Design one blade of a folding two-blade drone propeller that turns anticlockwise, seen from above.

- It swings on a pivot 36 mm from the rotor's axis, through a knurled brass bush: 14 mm outside, 10 mm bore, 8.5 mm high. Friction washers of 22 mm lie on the bush's two ends.
- Hub posts reach 14.5 mm from the rotor's axis; the root must swing past them.
- A pair lifts 61 N at 2,900 rpm for at most 2.2 N m, and 125 N at 4,150 rpm.
- The next rotor's axis is 884 mm away, and the discs must stay at least 100 mm apart.
- Blades must match closely, since pairs are balanced against each other.
- Rain, fertiliser, and 60 °C in the sun.
- 8,000 of this hand a year.

Lift at low torque wants a large disc. The tip is 332.5 mm from the pivot, which makes a 737 mm propeller and leaves 147 mm between discs.

The twist follows an 11 inch pitch, from 20° at 80 mm out to 7° at the tip. The chord is widest, 65 mm, about 100 mm out. Thickness falls from 5.9 to 1.7 mm, which keeps mass away from the tip.

A blade of about 85 g pulls 2.7 kN at full speed. The eye, 34 mm across with a thicker boss round the bush, has 137 mm² beside it: 20 MPa on average, with an estimated peak of 55. It clears the posts by 4.5 mm. The tip stands about 8 mm above the root, so the pull straightens out much of the bending from lift.

Injection moulding over the bush gives 8,000 matching blades. PBT with 30% glass takes up almost no water, so balance holds; I reckon on 95 MPa at 60 °C.

CAD program (build123d, mm):

```python
"""Blade CCW. The origin is on the pivot's axis, 36 mm from the rotor's, at the bush's lower end; x points to the tip, z up."""

import math
from build123d import *

ROOT_D, ROOT_WALL, ROOT_BOSS_D, BLADE_T = 34, 6, 21, 8.5
BLADE_BUSH = (14, 10)
BLADE_ROWS = ((0, 14, -14, 0, 5.9, 1.3), (10, 14, -14, 0, 5.9, 1.3), (20, 14.2, -14.6, 3, 5.9, 1.3), (32, 16, -19, 10, 5.9, 1.4), (46, 19.5, -26.5, 16, 5.9, 1.5), (62, 23, -34, 19.5, 5.9, 1.6),
              (80, 25.5, -38.5, 20, 5.9, 1.8), (100, 26, -39, 18.6, 5.9, 2.1), (125, 25.3, -38, 16, 5.9, 2.7), (150, 24.2, -36, 13.8, 5.9, 3.3), (175, 22.8, -33.7, 12.2, 5.7, 4), (200, 21.3, -31.2, 10.9, 5.2, 4.8),
              (225, 19.6, -28.6, 9.9, 4.6, 5.7), (250, 17.8, -25.8, 9, 3.9, 6.6), (275, 15.4, -22.8, 8.3, 3.2, 7.5), (297, 12.4, -19.8, 7.7, 2.6, 8.3), (316, 8.4, -17, 7.3, 2.1, 9), (332.5, 2.5, -14.5, 7, 1.7, 9.6))
BLADE_EDGE, BLADE_PARTING = 0.7, 0.15


def tan(degrees):
    return math.tan(math.radians(degrees))


def sin(degrees):
    return math.sin(math.radians(degrees))


def cos(degrees):
    return math.cos(math.radians(degrees))


def rod(d, start, end, draft=0):
    """A round bar, d across at its start, that narrows by the draft."""
    start, end = Vector(start), Vector(end)
    plane, length = Plane(start, z_dir=end - start), (end - start).length
    return Solid.make_cone(d / 2, d / 2 - length * tan(draft), length, plane) if draft else Solid.make_cylinder(d / 2, length, plane)


def blade_point(row, hand, y, up):
    """A point of a blade's section: y along the chord, up from its flat underside."""
    x, pitch, rise = row[0], row[3], row[5]
    return Vector(x, hand * y * cos(pitch), rise + y * sin(pitch) + up)


def blade_section(row, hand):
    x, lead, trail, pitch, thick, rise = row
    shank = max(0, 1 - x / 60) ** 1.5  # the oval shank fades into the aerofoil
    edge = BLADE_EDGE + shank * (thick - 3 - BLADE_EDGE)
    crown = [blade_point(row, hand, lead + (trail - lead) * f, edge + (thick - edge) * (foil + shank * (oval - foil)))
             for f, foil, oval in ((0.005, 0, 0), (0.03, 0.42, 0.4), (0.1, 0.8, 0.72), (0.27, 1, 0.97), (0.55, 0.68, 1), (0.82, 0.22, 0.8), (0.995, 0, 0))]
    nose, tail = blade_point(row, hand, lead, 0), blade_point(row, hand, trail, 0)
    return Wire([Edge.make_line(nose, crown[0]), Edge.make_spline(crown, parameters=[0, 0.06, 0.15, 0.31, 0.57, 0.83, 1]), Edge.make_line(crown[-1], tail), Edge.make_line(tail, nose)])


ROOT_PARTING = BLADE_ROWS[0][5] + BLADE_PARTING
hand = 1

with BuildPart() as piece:
    add(Solid.make_loft([blade_section(row, hand) for row in BLADE_ROWS]))
    for d, thick in ((ROOT_D, ROOT_WALL), (ROOT_BOSS_D, BLADE_T)):  # the eye, and its boss round the bush
        add(rod(d, (0, 0, ROOT_PARTING), (0, 0, (BLADE_T + thick) / 2), 0.5))
        add(rod(d, (0, 0, ROOT_PARTING), (0, 0, (BLADE_T - thick) / 2), 10))
    Hole(BLADE_BUSH[0] / 2)

result = piece.part
```
